- Holds one rotor pod of a 0.2 kg quadcopter off the floor, and covers the open gears under it. 200,000 a year.
- Datum: rotor axis and the pod's flat underside, which must stand 33.5 mm above the floor.
- Pod underside: egg-shaped, 11.9 mm outboard, 14.8 inboard, 11.7 to each side. Pilot holes for 1.4 mm screws at 5.5 mm outboard, 8.4 to each side.
- Arm: a pocket 4.4 mm wide runs inboard from 15 mm to 21 mm. Its face is 3.5 mm above the datum, with a third pilot hole at 18.5 mm.
- Gear: 15.4 mm diameter, its teeth reaching 2.8 mm down and its 5.4 mm hub 4.0 mm. Pinion: 4.1 mm down and 10.9 mm inboard.
- The motor above draws its cooling air up through the pod's floor.
- Landing: 20 N upward on the foot, 5 mm outboard.
- Owners replace it with a screwdriver.

The leg is a shallow collar round the gears with a hollow fin below it, with walls mostly of about 1.1 mm. Between the gears' room and each collar screw's notch only 0.5 mm is left. A closed collar would starve the motor of air. So the fin has a large window on both sides, and its hollow opens up into the collar: air goes in at the window and up past the gears.

Beside the window the outer bar is a channel about 5 mm deep and 10 mm wide. Near its top, 20 N acts about 3.1 mm off its middle. That gives 62 N·mm on some 12 mm³, or 5 N/mm², and the push itself adds 1 N/mm² on some 19 mm². Together that is about 6 N/mm², far below what polycarbonate bears. I choose polycarbonate because it takes a blow without splintering.

Two screws hold the collar and a third holds a tab in the arm's pocket, which keeps the collar's inboard end up when the foot is pushed outward. All three heads are reached from below.

The mould's core comes down through the collar into the fin, and two slides shut on it to open the window.

The part in CadQuery (millimetres):

```python
"""Leg. The rotor's axis is z, with z = 0 on the floor and the pod's underside at z = 33.5; +x points outboard."""

import math
import cadquery as cq

DRAFT = 0.6  # on bosses, ribs and wells
SHUT_OFF = 3  # draft where steel shuts on steel
POD_BOTTOM = 33.5
POD_R = 12.5
BIG, SMALL, TINY = 1.7, 1.4, 1.2  # tapping screws
CLEAR = {BIG: 1.9, SMALL: 1.6, TINY: 1.5}
LEG_SCREW, LEG_TAB_SCREW = (5.5, 8.4), -18.5
MODULE = 0.3
GEAR_TEETH = 50
GEAR_Z = 30.7
LEG_WALL, COLLAR_FOOT, COLLAR_EDGE = 1.1, 26.6, 1.3
COLLAR = [(COLLAR_FOOT, 10.8, 12.5, 10.4), (POD_BOTTOM, 11.8, 14.6, 11.6)]  # z, reach outward, reach toward the arm, half width
FIN_TOE, FIN_OUT, FIN_BACK = 7.0, 10.75, -12.0
FIN = [(FIN_TOE, 0), (3.2, 0), (2.6, 10), (-9.2, 13.4), (-10.8, 16.2), (FIN_BACK, COLLAR_FOOT + 0.6), (FIN_OUT, COLLAR_FOOT + 0.6)]  # x, z
FIN_PLAN = [(-1, 3.1, FIN_TOE - 0.35, -8.5), (COLLAR_FOOT + 3, 5.6, FIN_OUT + 0.05, FIN_BACK - 0.1)]
FIN_ROUND = (0.36, 0.45)  # how far the outer and the inner edge bulge, as shares of the half width
FLARE, FLARE_FROM = [(19, 9.1, 9.1, 6.4), (28.5, 10.9, 10.9, 10.5)], 7.3  # as COLLAR: the fin's outer edge widens into the collar, beyond this x
LEG_WINDOW = [(5.2, 25.6), (-8.6, 25.6), (-7.6, 15.4), (2.6, 13.0)]
LEG_NOTCH_D, LEG_FLANGE = 3.0, 1.0
GEAR_ROOM_D = MODULE * GEAR_TEETH + 1
LEG_TAB_W, LEG_TAB_TOP, LEG_TAB_FROM, LEG_TAB_CORNER = 4.2, 37, -15, 1.4  # the tab lies in a pocket under the arm
SIDES = (1, -1)


def tan(degrees):
    return math.tan(math.radians(degrees))


def polar(r, degrees):
    return r * math.cos(math.radians(degrees)), r * math.sin(math.radians(degrees))


def peg(at, d, tip, root, draft=DRAFT):
    """An upright cone of diameter d at its tip, which thickens toward its root."""
    wide = d / 2 + abs(root - tip) * tan(draft)
    radii = (wide, d / 2) if root < tip else (d / 2, wide)
    return cq.Solid.makeCone(*radii, abs(root - tip), cq.Vector(*at, min(tip, root)), cq.Vector(0, 0, 1))


def ring(poles):
    """A closed, smooth outline inside the polygon of its poles."""
    poles = [cq.Vector(*pole) for pole in poles]
    triples = list(zip(poles, poles[1:] + poles[:1], poles[2:] + poles[:2]))
    points = [(a + b * 4 + c) * (1 / 6) for a, b, c in triples]
    start = (poles[2] - poles[0]) * 0.5
    edge = cq.Edge.makeSpline(
        points,
        tangents=[start] + [None] * (len(points) - 1),
        periodic=True,
        parameters=[float(k) for k in range(len(points) + 1)],
        scale=False,
    )
    return cq.Wire.assembleEdges([edge])


def egg(z, out, back, half):
    """A level outline round a rotor's axis, drawn out toward the arm."""
    swell = 3 / (2 + math.cos(math.radians(30)))
    spokes = [polar(1, angle) for angle in range(90, 450, 30)]
    return ring([(swell * (out * c + (back - out) * min(c, 0) ** 3), swell * half * s, z) for c, s in spokes])


def inset(rows, wall, signs):
    """The rows of the room inside a wall; signs says which columns grow or shrink with it."""
    out = []
    for k, row in enumerate(rows):
        a, b = rows[max(k - 1, 0)], rows[min(k + 1, len(rows) - 1)]
        slopes = [(q - p) / (b[0] - a[0]) for p, q in zip(a, b)]
        out.append([v + s * wall * math.hypot(1, m) for v, s, m in zip(row, signs, slopes)])
    return out


def fin_plan(wall, z, half, out, back):
    """A level outline of the leg's fin: flat sides and two round edges."""
    half, out, back = half - wall, out - wall, back + wall
    x_out, x_back = out - FIN_ROUND[0] * half, back + FIN_ROUND[1] * half
    return (
        cq.Workplane("XY", origin=(0, 0, z))
        .moveTo(x_out, -half)
        .threePointArc((out, 0), (x_out, half))
        .lineTo(x_back, half)
        .threePointArc((back, 0), (x_back, -half))
        .close()
        .val()
    )


def leg_body(wall):
    """The collar and the fin under it, wall inside their outer face."""
    (low, *narrow), (high, *wide) = inset(COLLAR, wall, (0, -1, -1, -1))
    rows = [(z, *(a + (b - a) * (z - low) / (high - low) for a, b in zip(narrow, wide))) for z in (low + wall, high + wall)]
    side = cq.Workplane("XZ", origin=(0, POD_R, 0))
    fin = side.polyline(FIN[::-1]).close()
    if wall:  # the fin's room opens into the collar's
        fin = fin.offset2D(-wall, "intersection").extrude(2 * POD_R)
        opening = (
            cq.Workplane("XZ", origin=(0, POD_R, 0))
            .moveTo(FIN_BACK + wall + 0.2, low - 1)
            .rect(FIN_OUT - FIN_BACK - 2 * wall - 0.5, 3, centered=False)
            .extrude(2 * POD_R)
        )
        fin = fin.union(opening)
    else:
        fin = fin.extrude(2 * POD_R)
    fin = fin.intersect(cq.Workplane(obj=cq.Solid.makeLoft([fin_plan(wall, *row) for row in FIN_PLAN], True)))
    collar = cq.Workplane(obj=cq.Solid.makeLoft([egg(*row) for row in rows], True))
    return collar.faces("<Z").edges().fillet(COLLAR_EDGE - wall).union(fin)


def leg_notches(wall=0.0):
    """Ways for the two screws in the collar's side."""
    x, y = LEG_SCREW
    width = LEG_NOTCH_D + 2 * wall
    plane = cq.Plane(origin=(1.3 * x, 1.3 * y, POD_BOTTOM - LEG_FLANGE + wall), xDir=(x, y, 0), normal=(0, 0, -1))
    notch = cq.Workplane(plane).slot2D(0.6 * math.hypot(x, y) + width, width).extrude(9, taper=-DRAFT)
    return notch.mirror("XZ", union=True)


def leg_window(reach=POD_R):
    return (
        cq.Workplane("XZ", origin=(0, reach, 0))
        .polyline(LEG_WINDOW)
        .close()
        .extrude(2 * reach)
        .edges("|Y")
        .fillet(1)
    )


def leg_room():
    room = leg_body(LEG_WALL).cut(leg_notches(LEG_FLANGE))
    for side in SIDES:
        room = room.cut(cq.Workplane(obj=peg((LEG_SCREW[0], side * LEG_SCREW[1]), LEG_NOTCH_D + 1.9, POD_BOTTOM + 2, POD_BOTTOM - 1)))
    return room.union(cq.Workplane(obj=peg((0, 0), GEAR_ROOM_D, GEAR_Z - 1, POD_BOTTOM + LEG_WALL)))


x, top = LEG_TAB_FROM, LEG_TAB_TOP - LEG_FLANGE / 2

beyond = (
    cq.Workplane(cq.Plane(origin=(FLARE_FROM, 0, COLLAR_FOOT), xDir=(0, 1, 0), normal=(1, 0, tan(SHUT_OFF))))
    .rect(3 * POD_R, 3 * POD_R)
    .extrude(POD_R)
)
flare = cq.Workplane(obj=cq.Solid.makeLoft([egg(*row) for row in FLARE], True)).intersect(beyond)

# tab under the arm
tab = (
    cq.Workplane("XY", origin=(LEG_TAB_SCREW - LEG_TAB_W / 2, 0, LEG_TAB_TOP - LEG_FLANGE))
    .box(LEG_TAB_FROM - LEG_TAB_SCREW + LEG_TAB_W / 2, LEG_TAB_W, LEG_FLANGE, centered=(False, True, False))
    .edges("|Z and <X")
    .fillet(LEG_TAB_CORNER)
)

# its riser
riser = (
    cq.Workplane("XZ", origin=(0, LEG_TAB_W / 2, 0))
    .polyline([(x, top), (x - 1.5, top), (x - 1.1, POD_BOTTOM), (x + 1.5, POD_BOTTOM - 3), (x + 1.5, POD_BOTTOM), (x + 0.05, POD_BOTTOM)])
    .close()
    .extrude(LEG_TAB_W)
)

collar_screws = (
    cq.Workplane("XY", origin=(0, 0, POD_BOTTOM - 1.5 * LEG_FLANGE))
    .pushPoints([(LEG_SCREW[0], side * LEG_SCREW[1]) for side in SIDES])
    .circle(CLEAR[SMALL] / 2)
    .extrude(3 * LEG_FLANGE)
)
tab_screw = (
    cq.Workplane("XY", origin=(LEG_TAB_SCREW, 0, LEG_TAB_TOP - 1.5 * LEG_FLANGE))
    .circle(CLEAR[SMALL] / 2)
    .extrude(3 * LEG_FLANGE)
)

leg = (
    flare.union(leg_body(0))
    .union(tab)
    .union(riser)
    .cut(leg_room())
    .cut(leg_notches())
    .cut(leg_window())
    .cut(collar_screws)
    .cut(tab_screw)
)

result = leg
```
